Design the fixed body of an optical encoder that rides on a motor shaft's tail, at up to 110 °C, 50,000 a year. Take its rear face as datum, and count angles anticlockwise as seen from behind. Two 10 x 15 x 4 bearings inside it carry the hub, one behind the other, and must be preloaded against each other. A glass disc turns with its front face 1 mm behind the datum. A detector of 6 x 5 x 1.2 mm, its corners rounded to 1.2 mm radius, centred at 11.6 mm radius at 270°, must look at the disc across 0.2 mm. A moulded holder, 38 mm outside with a 36 mm bore 0.9 mm deep at its rim, sits on the rear and is held by M2 screws at 16.2 mm radius, at 0° and 180°. In front, a flat spring ring of 31 mm with a 19.2 mm bore stops the body turning. It is held by M2 screws at 13 mm radius, at 135° and 315°, and must be free to flex elsewhere. The motor's end face lies 10.5 mm ahead of the datum.

The 0.2 mm gap decides most of this part, so the bearing seat, the rear face and the detector's place all belong to one piece of metal. I turn it from 6061 bar and mill the rest.

The detector's pocket is 0.4 mm deep: 1 mm to the disc, less 0.2 mm of gap and 1.2 mm of detector. It is 0.04 mm larger than the detector each way, so it also sets radius and angle.

The bearings go into a 15.03 mm bore, which leaves room for glue, against a 0.8 mm lip at the rear. The bore is 0.3 mm longer than the two bearings, so they can be pushed together to take out their play. That makes the body 9.1 mm long, 1.4 mm short of the motor.

The flange is 38 mm across and 3.5 mm thick, with a 1 mm rebate that centres the holder. In front, two pads 4.6 mm wide and 0.8 mm high take the spring ring and leave the rest of it free.

CAD program (OpenSCAD, mm):

```openscad
// Encoder body.

$fn = 180;
eps = 0.01;

SLIP = 0.04;
GLUE_GAP = 0.03;
MOULDED_PLAY = 0.2;
ENCODER_BEARING = [10, 15, 4];
ENCODER_D = 38;
ENCODER_FLANGE_T = 3.5;
ENCODER_NECK_D = 19;
ENCODER_LIP = 0.8;
ENCODER_LIP_D = 13.6;
PRELOAD_GAP = 0.3;  // between the bearings, so that a weight on the front one's inner ring takes out their play while the glue sets
ENCODER_L = ENCODER_LIP + 2 * ENCODER_BEARING[2] + PRELOAD_GAP;
REBATE_D = 36;
REBATE_H = 1;
// the tether lies on two pads only, so that its ring can flex both ways
PAD_W = 4.6;
PAD_H = 0.8;
PAD_COVE = 1.5;
DISC_Z = 1;
DISC_GAP = 0.2;
TRACK_R = 11.6;
DETECTOR = [6, 5, 1.2];
DETECTOR_R = 1.2;
DETECTOR_Z = DISC_Z - DISC_GAP - DETECTOR[2];
HOLDER_SCREW_R = 16.2;
TETHER_D = 31;
TETHER_ANGLE = 135;  // the tether is the spring ring; its pads and screws lie at this angle and opposite it
TETHER_SCREW_R = 13;

function polar(r, degrees) = [r * cos(degrees), r * sin(degrees)];

// A half section, from [diameter, z] points, to revolve about z.
module section(points) {
    polygon([for (p = points) [p[0] / 2, p[1]]]);
}

ENCODER_SEAT_D = ENCODER_BEARING[1] + GLUE_GAP;
ENCODER_BODY_OUTSIDE = [
    [ENCODER_NECK_D - 0.6, -ENCODER_L],
    [ENCODER_NECK_D, 0.3 - ENCODER_L],
    [ENCODER_NECK_D, -ENCODER_FLANGE_T],
    [ENCODER_D, -ENCODER_FLANGE_T],
    [ENCODER_D, -REBATE_H],
    [REBATE_D - MOULDED_PLAY, -REBATE_H],
    [REBATE_D - MOULDED_PLAY, -0.3],
    [REBATE_D - 0.8, 0]
];
ENCODER_BODY_BORE = [
    [ENCODER_LIP_D, 0],
    [ENCODER_LIP_D, -ENCODER_LIP],
    [ENCODER_SEAT_D, -ENCODER_LIP],
    [ENCODER_SEAT_D, 0.3 - ENCODER_L],
    [ENCODER_SEAT_D + 0.6, -ENCODER_L]
];
HOLDER_SCREWS = [[HOLDER_SCREW_R, 0], [-HOLDER_SCREW_R, 0]];
TETHER_SCREWS = [for (turn = [0, 180]) polar(TETHER_SCREW_R, TETHER_ANGLE + turn)];
DETECTOR_POCKET = [DETECTOR[0] + SLIP, DETECTOR[1] + SLIP, DETECTOR_R - 0.1];

// Both pads, along x, with coves that run tangent into the neck
module pads() {
    cove_r = ENCODER_NECK_D / 2 + PAD_COVE;
    cove_y = PAD_W / 2 + PAD_COVE;
    cove_x = sqrt(pow(cove_r, 2) - pow(cove_y, 2));
    difference() {
        intersection() {
            square([ENCODER_D, cove_y * ENCODER_NECK_D / cove_r], center = true);
            circle(d = TETHER_D);
        }
        for (sx = [-1, 1], sy = [-1, 1])
            hull()
                for (x = [cove_x, ENCODER_D / 2])
                    translate([sx * x, sy * cove_y])
                        circle(PAD_COVE);
        circle(ENCODER_SEAT_D / 2 + 1);
    }
}

module rounded_rectangle(width, height, r) {
    offset(r = r)
        square([width - 2 * r, height - 2 * r], center = true);
}

difference() {
    union() {
        rotate_extrude()
            section(concat(ENCODER_BODY_OUTSIDE, ENCODER_BODY_BORE));
        translate([0, 0, -ENCODER_FLANGE_T - PAD_H])
            rotate([0, 0, TETHER_ANGLE])
                linear_extrude(PAD_H + eps)
                    pads();
    }
    // The pocket sets the detector's radius, angle and gap to the disc
    translate([0, -TRACK_R, DETECTOR_Z])
        linear_extrude(-DETECTOR_Z + eps)
            rounded_rectangle(DETECTOR_POCKET[0], DETECTOR_POCKET[1], DETECTOR_POCKET[2]);
    for (p = concat(HOLDER_SCREWS, TETHER_SCREWS))
        translate([p[0], p[1], -ENCODER_FLANGE_T - PAD_H - eps])
            cylinder(h = ENCODER_FLANGE_T + PAD_H + 2 * eps, d = 2);
}
```
